Please design the solid backing for a robot's crushable end stops. The same piece serves two joints, so 4,000 are needed a year.

Datum: pin axis Z, Z 0 at the casting's face, X pointing away from the joint's axis, mm. The casting offers a 36 H7 bore, 28.2 deep, with two M6 threads in its floor at X ±10. Two crush cups, up to 30 across, stand against the piece. Their axes lie at Z 17 and point 108° to either side of X. Each cup is held by one M6 screw on its own axis and bears on a flat end. In a runaway one cup pushes with up to 41 kN. At one joint a rubber boot is also held on top by two M4 screws at Y ±9. A passing arm leaves 40 mm above the face. The piece must survive while the cups are renewed.

The 41 kN acts 17 mm above the face, so the pin must stand 697 N m where it enters the bore. A 36 mm round section has 4,580 mm³, which gives about 150 MPa. Quenched and tempered 42CrMo4 takes that with a wide margin and stays straight when a cup folds.

I turn it from bar: a 36 mm shank 28 mm long under a 44 mm head 32 mm high. The shoulder sits on the casting and the shank takes the side load, so the two M6 screws only hold the pin down and keep it from turning. Their heads are sunk 9.5 mm, clear of the boot.

Two flats are milled on the head, 15 mm from the axis and square to the cups' directions, so each cup is pressed straight. Each has an M6 thread at Z 17. Two short M4 threads in the top take the boot. The surface is blackened.

CAD program (CadQuery, mm):

```python
"""Stop pin."""

import math
import cadquery as cq

CRUSH_HIGH = 17
CRUSH_SPLAY = 18
STOP_PIN, PIN_DEEP, PIN_HEAD, PIN_HIGH, PIN_FLAT, PIN_SINK, PIN_SCREWS = 36, 28, 44, 32, 15, 9.5, [(10, 0), (-10, 0)]
BOOT_SCREWS = [(0, -9), (0, 9)]  # for the rubber boot, which only one of the two joints has

PITCH = {4: 0.7, 6: 1}
CLEARANCE = {6: 6.6}
COUNTERBORE = {6: 11}
LEAD_IN = 0.5
PILOT_PLAY = 0.02


def tap(m, depth):
    """The form of a tapped hole, which goes down from the origin."""
    pitch = PITCH[m]
    r = round(m - pitch, 1) / 2
    deep = depth + 2 * pitch
    return (
        cq.Workplane("XZ")
        .polyline([
            (0, 1), (m / 2, 1), (m / 2, -depth), (r, -depth),
            (r, -deep), (0, -deep - r * math.tan(math.radians(20))),
        ])
        .close()
        .revolve(360, (0, 0), (0, 1))
    )


def make_stop_pin():
    shank, head = (STOP_PIN - PILOT_PLAY) / 2, PIN_HEAD / 2
    pin = (
        cq.Workplane("XZ")
        .polyline([
            (0, -PIN_DEEP),
            (shank - LEAD_IN, -PIN_DEEP),
            (shank, -PIN_DEEP + LEAD_IN),
            (shank, 0),
            (head - LEAD_IN, 0),
            (head, LEAD_IN),
            (head, PIN_HIGH - LEAD_IN),
            (head - LEAD_IN, PIN_HIGH),
            (0, PIN_HIGH),
        ])
        .close()
        .revolve(360, (0, 0), (0, 1))
    )

    pocket = (
        cq.Workplane("XY")
        .box(20, 56, PIN_HIGH - 1.5, centered=(False, True, False))
        .translate((PIN_FLAT, 0, 1.5))
    )
    for side in (1, -1):
        pin = pin.cut(pocket.rotate((0, 0, 0), (0, 0, 1), side * (90 + CRUSH_SPLAY)))

    pin = (
        pin.faces(">Z")
        .workplane(origin=(0, 0, PIN_HIGH))
        .pushPoints(PIN_SCREWS)
        .cboreHole(CLEARANCE[6], COUNTERBORE[6], PIN_SINK)
    )

    for x, y in BOOT_SCREWS:
        pin = pin.cut(tap(4, 6.5).translate((x, y, PIN_HIGH)))

    # The two flats on a stop pin, whose X points away from the joint's axis
    crush_tap = tap(6, 8.5).rotate((0, 0, 0), (0, 1, 0), 90).translate((PIN_FLAT, 0, CRUSH_HIGH))
    for side in (1, -1):
        pin = pin.cut(crush_tap.rotate((0, 0, 0), (0, 0, 1), side * (90 + CRUSH_SPLAY)))
    return pin


result = make_stop_pin()
```
